Three pairs of rods carry this plate, and the plate carries a turning tool flange. It is lifted at 5 g, so every gram counts.

Datum: the tool axis, in the plane of the rods' six balls. The balls sit in pairs 125 mm apart, 58 mm from the axis, on sides facing 60°, 180° and 300°. Each ball is on a stud that points along its side, with an M8 thread 14 mm long and its seat 22.5 mm behind the ball's centre.

The spindle's bearing, 17 × 40 × 17.5, has its lower face at z = -10.5. A ring below clamps its outer race with three M3 screws on a 48 mm circle. A 28 mm lock nut sits above it from z = 9.5.

The flange is loaded with 180 N, and one rod with up to 520 N. 200 a year.

Six stud threads and one bearing seat have to hold their places in a light plate. At 200 a year it is milled from 6061 plate, with the studs' holes drilled in a jig.

Each side ends in a bar 80 mm long, so the studs' seats lie 40 mm either side of the middle and the balls come out 125 mm apart. The plate is 18 mm thick, which leaves 5 mm above and below an M8 thread. Three windows of 52 × 22 mm take out metal that carries little. They leave 17 mm bars at the sides and at least 7 mm round the bearing.

The bearing's seat is bored from below, 16 mm deep, so the bearing stands 1.5 mm out for the ring to clamp. Above it the hole narrows to 35 mm. That gives the outer race its shoulder and stays clear of the turning inner race. The M3 threads lie in the solid metal between the windows.

CAD program (CadQuery, mm):

```python
"""Platform. Origin on the tool axis, in the plane of the six balls."""

import math
import cadquery as cq

PLATFORM_R = 58
AZIMUTHS = (180, 300, 60)
PITCH = {2: 0.4, 3: 0.5, 4: 0.7, 5: 0.8, 6: 1.0, 8: 1.25, 10: 1.5, 16: 2.0}
LEAD = 0.5
TIP_HALF = 40
STUD_TAP = 16
STUD_THREAD = 8
PLATFORM_T, PLATFORM_BAR, PLATFORM_STEP, PLATFORM_BLEND = 18, 16, 14, 6
WINDOW_X, WINDOW_L, WINDOW_W = 38, 52, 22
SPINDLE_BEARING = (17, 40, 17.5)
SPINDLE_SEAT = 16
SPINDLE_HOLE = 35
RETAINER_PCD = 48
RETAINER_TAP = 8


def sin(a):
    return math.sin(math.radians(a))


def cos(a):
    return math.cos(math.radians(a))


def turned(point, angle):
    return (point[0] * cos(angle) - point[1] * sin(angle), point[0] * sin(angle) + point[1] * cos(angle))


def drill_depth(pitch, depth):
    return depth + 2 * pitch


def tapped(places, d, depth):
    """A blind tapped hole with its core hole."""
    return places.cboreHole(round(d - PITCH[d] + 0.01, 1), d, depth, drill_depth(PITCH[d], depth))


def from_axis(edge):
    return math.hypot(edge.Center().x, edge.Center().y)


BAR_OUT = PLATFORM_R + PLATFORM_BAR / 2
PLATFORM_OUTLINE = [turned(p, a) for a in AZIMUTHS for p in (
    (PLATFORM_R - PLATFORM_STEP, -TIP_HALF), (BAR_OUT, -TIP_HALF), (BAR_OUT, TIP_HALF), (PLATFORM_R - PLATFORM_STEP, TIP_HALF))]
PLATFORM_STUDS = [(turned((PLATFORM_R, side * TIP_HALF), a), turned((0, side), a)) for a in AZIMUTHS for side in (-1, 1)]
UNDERSIDE = cq.Plane(origin=(0, 0, -PLATFORM_T / 2), xDir=(1, 0, 0), normal=(0, 0, -1))

windows = (
    cq.Workplane("XY")
    .polarArray(WINDOW_X, AZIMUTHS[0], 360, 3)
    .slot2D(WINDOW_L, WINDOW_W, 90)
    .extrude(PLATFORM_T / 2, both=True)
)

platform = (
    cq.Workplane("XY")
    .polyline(PLATFORM_OUTLINE)
    .close()
    .extrude(PLATFORM_T / 2, both=True)
    .edges("|Z").filter(lambda e: from_axis(e) > BAR_OUT).fillet(1)
    .edges("|Z").filter(lambda e: from_axis(e) < BAR_OUT).fillet(PLATFORM_BLEND)
    .cut(windows)
)

# spindle bearing seat, with a lead-in chamfer
platform = (
    platform.copyWorkplane(cq.Workplane(UNDERSIDE))
    .cboreHole(SPINDLE_HOLE, SPINDLE_BEARING[1], SPINDLE_SEAT)
    .edges("<Z").edges("%CIRCLE").edges(cq.selectors.RadiusNthSelector(-1))
    .chamfer(LEAD)
)

# retainer screws
platform = tapped(
    platform.copyWorkplane(cq.Workplane(UNDERSIDE)).polarArray(RETAINER_PCD / 2, 0, 360, 3),
    3, RETAINER_TAP)

# studs
for at, way in PLATFORM_STUDS:
    tip = cq.Plane(origin=(*at, 0), normal=(*way, 0))
    platform = tapped(platform.copyWorkplane(cq.Workplane(tip)), STUD_THREAD, STUD_TAP)

result = platform
```
